This cap closes the rod end of a 10 bar air cylinder, guides and seals the rod, and feeds air in. We need 3,000 a year. Datum: rod axis at the barrel's end face, z into the barrel, y up; mm.

- Barrel: 50 square, R5; pilot 33 H8, 2 deep; O-ring in a rebate out to 35.6.
- M4 x 20 screws, 11 in the barrel, at (-20, 7), (7, 20), (20, -7), (-7, -20).
- Dowel 3, standing 3 proud, at (21, -1.6).
- Switch slots, mouth 5.5, 6.5 wide and deep: left at y = -5, right at y = 5, underside at x = 5.
- Rod 12; bush 12 x 18 x 8; seal 12 x 16 x 4, its 13.6 wiper neck 0.8 ahead of the heel.
- Stop ring 22 x 14 x 4.05, foot bead 22.6, standing 1.25 beyond z = 2; it passes on 3.5 kN.
- G1/8 port on top.
- Outer face: M6 threads on a 32.5 square that also pass M5 bolts, heads flush.
- Room: z = -18 to 2.

The slots and outline suit a solid 6063-T6 extrusion, sawn to length; casting would put draft in the slots. The spigot, bush seat and seal seat are turned in one chucking, so the rod runs true to the barrel.

The rod's parts set the depth: nose 1.2, seal 3.2 behind it, 0.8 of room for its lips, bush 8 and stop-ring seat 2.8 make 16 mm. That is a 14 mm body plus the 2 mm spigot. The seal goes in from inside through an open seat, and the bush closes it.

The port lies at x = -4, since a centred thread would cut into the counterbore at (7, 20). Two 3 mm drillings carry the air to the spigot's face, outside the stop ring. A recess of 25.5 mm round the ring gives it room to bulge.

The dowel's slot is radial: it clocks the cap and leaves the centring to the spigot.

The part in FreeCAD (millimetres):

```python
"""Front cap. The rod's bore steps down from the inside: bush seat, open seat of the seal, and the nose that the seal bears on."""

import math
import FreeCAD as App
import Part
from FreeCAD import Vector

SIDE = 50.0
CORNER_R = 5.0
CAP_L = 14.0
DRILL_POINT = 118.0
LEAD_IN = 0.3  # chamfer at the mouth of a seat and at the end of what enters it
EDGE_BREAK = 0.2  # at the seams, the counterbores and the blind threads
SEAL_LEAD_ANGLE = 20.0  # of the cones that the small seals are pushed over
SEAL_LEAD_SLOPE = math.tan(math.radians(SEAL_LEAD_ANGLE))
SLOT_SIDES = (0, 180, 270)
SLOT_OFFSET = 5.0
SLOT_MOUTH = 5.5
SLOT_W = 6.5
SLOT_DEPTH = 6.5
SLOT_LIP = 1.5
SLOT_R = 0.4
MOUNT_PITCH = 32.5
MOUNT_THREAD = 6.0
MOUNT_CBORE_D = 9.0
MOUNT_CBORE_DEPTH = 5.0
SCREW_OUT, SCREW_ACROSS = 20.0, 7.0
SCREW_CBORE_D, SCREW_CBORE_DEPTH = 7.5, 5.0  # the heads lie 1 below the face
SCREW_CLEAR_D = 4.3
DOWEL_OUT, DOWEL_ACROSS = 21.0, 1.6
DOWEL_SLOT_W, DOWEL_SLOT_L, DOWEL_SLOT_DEPTH = 3.04, 3.6, 3.5
PORT_D = 9.728
PORT_TAP_D = 8.8
PORT_FROM_END = 7.5
PORT_OFFSET = 4.0
PORT_CHAMFER = 0.4
PORT_THREAD_L, PORT_DRILL_L = 8.0, 9.5
PASSAGE_D = 3.0
PASSAGE_HEIGHT = 13.2  # above the axis
PASSAGE_OVERRUN = 0.8  # each drilling runs past the other's centre line
PILOT_D, SPIGOT_L = 33.0, 2.0  # H8
FACE_CHAMFER = 0.4
SPIGOT_D = PILOT_D - 0.06
CAP_H = CAP_L + SPIGOT_L
NOSE_D, NOSE_L = 13.6, 1.2  # opening round the wiper
ROD_SEAL_OD, ROD_SEAL_H, WIPER_L = 16.0, 4.0, 0.8
ROD_SEAL_PLAY, ROD_SEAL_LEAD_L = 0.8, 0.8  # room behind the lips, and the cone of the open seat
BUSH_OD = 18.0
BUSH_L = 8.0
BUSH_AT = NOSE_L + ROD_SEAL_H - WIPER_L + ROD_SEAL_PLAY
SEAT_FLOOR = BUSH_AT + BUSH_L  # of the bumper, flush with the bush
SEAT_D = 22.0
CATCH_D, CATCH_W = 23.0, 0.9  # groove for the bumper's bead
RECESS_D, RECESS_DEPTH = 25.5, 1.3  # room for the bumper to bulge
DOWN_PASSAGE_L = SIDE / 2 - PASSAGE_HEIGHT + PASSAGE_OVERRUN
END_PASSAGE_L = CAP_H - PORT_FROM_END + PASSAGE_OVERRUN
REAR, FRONT = 1, -1  # the caps face each other, so the front one has the section mirrored


def screw_points(hand=REAR):
    out, across = SCREW_OUT, SCREW_ACROSS
    return [(hand * x, y) for x, y in ((out, across), (-across, out), (-out, -across), (across, -out))]


def dowel_point(hand):
    """In a cap's own section. The two dowels stand on opposite sides of the barrel."""
    return DOWEL_OUT, hand * DOWEL_ACROSS


def mount_points():
    half = MOUNT_PITCH / 2
    return [(half, half), (-half, half), (-half, -half), (half, -half)]


def point_length(d):
    """Height of the cone that a twist drill leaves."""
    return d / 2 / math.tan(math.radians(DRILL_POINT / 2))


def turned(points):
    """A body of revolution about z, from its half section (radius, z)."""
    outline = [Vector(r, 0, z) for r, z in points]
    face = Part.Face(Part.makePolygon(outline + outline[:1]))
    return face.revolve(Vector(0, 0, 0), Vector(0, 0, 1), 360)


def drilled(d, depth):
    """The room of a blind drilled hole, from z = 0 down."""
    return turned([(0, 0), (0, -depth - point_length(d)), (d / 2, -depth), (d / 2, 0)])


def tapped(thread, thread_l, drill, drill_l, mouth=EDGE_BREAK):
    """The room of a blind tapped hole with its countersink, from z = 0 down."""
    return turned([(0, 0), (0, -drill_l - point_length(drill)), (drill / 2, -drill_l), (drill / 2, -thread_l),
                   (thread / 2, -thread_l), (thread / 2, -mouth), (thread / 2 + mouth, 0)])


def counterbored(cbore, depth, hole):
    """The room of a counterbored hole through a cap, from z = 0 up."""
    return turned([(0, 0), (cbore / 2 + EDGE_BREAK, 0), (cbore / 2, EDGE_BREAK), (cbore / 2, depth),
                   (hole / 2, depth), (hole / 2, CAP_L), (0, CAP_L)])


def rounded_face(corners):
    """A face from its corners (point, radius)."""
    arcs = []
    for i, (point, radius) in enumerate(corners):
        before = (corners[i - 1][0] - point).normalize()
        after = (corners[(i + 1) % len(corners)][0] - point).normalize()
        half = before.getAngle(after) / 2
        reach = radius / math.tan(half)
        middle = point + (before + after).normalize() * (radius / math.sin(half) - radius)
        arcs.append(Part.Arc(point + before * reach, middle, point + after * reach))
    edges = []
    for arc, following in zip(arcs, arcs[1:] + arcs[:1]):
        edges += [arc.toShape(), Part.makeLine(arc.EndPoint, following.StartPoint)]
    return Part.Face(Part.Wire(edges))


def cap_section(hand=REAR):
    """The solid extrusion: a rounded square with three sensor slots."""
    face, step = SIDE / 2, (SLOT_W - SLOT_MOUTH) / 2
    flank = [(face, SLOT_MOUTH / 2), (face - SLOT_LIP, SLOT_MOUTH / 2), (face - SLOT_LIP - step, SLOT_W / 2),
             (face - SLOT_DEPTH, SLOT_W / 2)]
    slot = [(x, -y - SLOT_OFFSET) for x, y in flank] + [(x, y - SLOT_OFFSET) for x, y in reversed(flank)]
    corners = []
    for angle in (0, 90, 180, 270):
        side = [(x, y, SLOT_R) for x, y in slot] if angle in SLOT_SIDES else []
        side.append((face, face, CORNER_R))
        turn = App.Rotation(Vector(0, 0, 1), angle)
        for x, y, radius in side:
            point = turn.multVec(Vector(x, y, 0))
            corners.append((Vector(hand * point.x, point.y, 0), radius))
    return rounded_face(corners)


def slot_wire(length, width, z):
    """A slot along x with round ends, centred on the z axis."""
    r, half = width / 2, (length - width) / 2
    return Part.Wire([
        Part.makeLine(Vector(-half, -r, z), Vector(half, -r, z)),
        Part.Arc(Vector(half, -r, z), Vector(half + r, 0, z), Vector(half, r, z)).toShape(),
        Part.makeLine(Vector(half, r, z), Vector(-half, r, z)),
        Part.Arc(Vector(-half, r, z), Vector(-half - r, 0, z), Vector(-half, -r, z)).toShape(),
    ])


def dowel_slot():
    """The room of the slot for the dowel with its lead-in, from z = 0 down."""
    mouth = slot_wire(DOWEL_SLOT_L + 2 * LEAD_IN, DOWEL_SLOT_W + 2 * LEAD_IN, 0)
    wall = slot_wire(DOWEL_SLOT_L, DOWEL_SLOT_W, -LEAD_IN)
    lead_in = Part.makeLoft([mouth, wall], True, True)
    slot = Part.Face(wall).extrude(Vector(0, 0, LEAD_IN - DOWEL_SLOT_DEPTH))
    return slot.fuse(lead_in)


def cap_body(hand):
    """What both caps share. The outer face is z = 0, the spigot points to +z, the port to +y."""
    section = cap_section(hand)
    spigot = turned([(0, CAP_L), (SPIGOT_D / 2, CAP_L), (SPIGOT_D / 2, CAP_H - LEAD_IN), (SPIGOT_D / 2 - LEAD_IN, CAP_H), (0, CAP_H)])
    recess_floor = CAP_H - RECESS_DEPTH
    bumper_seat = turned([(0, SEAT_FLOOR), (CATCH_D / 2, SEAT_FLOOR), (CATCH_D / 2, SEAT_FLOOR + CATCH_W),
                          (SEAT_D / 2, SEAT_FLOOR + CATCH_W), (SEAT_D / 2, recess_floor - LEAD_IN), (SEAT_D / 2 + LEAD_IN, recess_floor),
                          (RECESS_D / 2, recess_floor), (RECESS_D / 2, CAP_H), (0, CAP_H)])
    mount_hole = counterbored(MOUNT_CBORE_D, MOUNT_CBORE_DEPTH, MOUNT_THREAD)
    screw_hole = counterbored(SCREW_CBORE_D, SCREW_CBORE_DEPTH, SCREW_CLEAR_D)
    port = tapped(PORT_D, PORT_THREAD_L, PORT_TAP_D, PORT_DRILL_L, PORT_CHAMFER)
    down_passage = drilled(PASSAGE_D, DOWN_PASSAGE_L)
    end_passage = drilled(PASSAGE_D, END_PASSAGE_L)
    slot = dowel_slot()

    half = SIDE / 2
    square = [(half, half), (-half, half), (-half, -half), (half, -half)]
    cap = rounded_face([(Vector(x, y, 0), CORNER_R) for x, y in square]).extrude(Vector(0, 0, CAP_L))
    cap = cap.makeChamfer(FACE_CHAMFER, [e for e in cap.Edges if e.CenterOfMass.z < 0.01])
    cap = cap.makeChamfer(EDGE_BREAK, [e for e in cap.Edges if e.CenterOfMass.z > CAP_L - 0.01])
    cap = cap.common(section.extrude(Vector(0, 0, CAP_L)))
    cap = cap.fuse(spigot).removeSplitter()

    port_place = App.Placement(Vector(hand * PORT_OFFSET, half, PORT_FROM_END), App.Rotation(Vector(1, 0, 0), -90))
    rooms = [bumper_seat]
    rooms += [mount_hole.translated(Vector(x, y, 0)) for x, y in mount_points()]
    rooms += [screw_hole.translated(Vector(x, y, 0)) for x, y in screw_points(hand)]
    rooms += [room.transformed(port_place.toMatrix()) for room in (port, down_passage)]
    rooms.append(end_passage.translated(Vector(hand * PORT_OFFSET, PASSAGE_HEIGHT, CAP_H)))
    rooms.append(slot.translated(Vector(*dowel_point(hand), CAP_L)))
    for room in rooms:
        cap = cap.cut(room)
    return cap


body = cap_body(FRONT)
gland = ROD_SEAL_OD / 2
rod_bore = turned([(0, 0), (NOSE_D / 2 + LEAD_IN, 0), (NOSE_D / 2, LEAD_IN), (NOSE_D / 2, NOSE_L), (gland, NOSE_L),
                   (gland, BUSH_AT - ROD_SEAL_LEAD_L), (gland + ROD_SEAL_LEAD_L * SEAL_LEAD_SLOPE, BUSH_AT), (BUSH_OD / 2, BUSH_AT),
                   (BUSH_OD / 2, SEAT_FLOOR - LEAD_IN), (BUSH_OD / 2 + LEAD_IN, SEAT_FLOOR), (0, SEAT_FLOOR)])

result = body.cut(rod_bore)
Part.show(result)
```
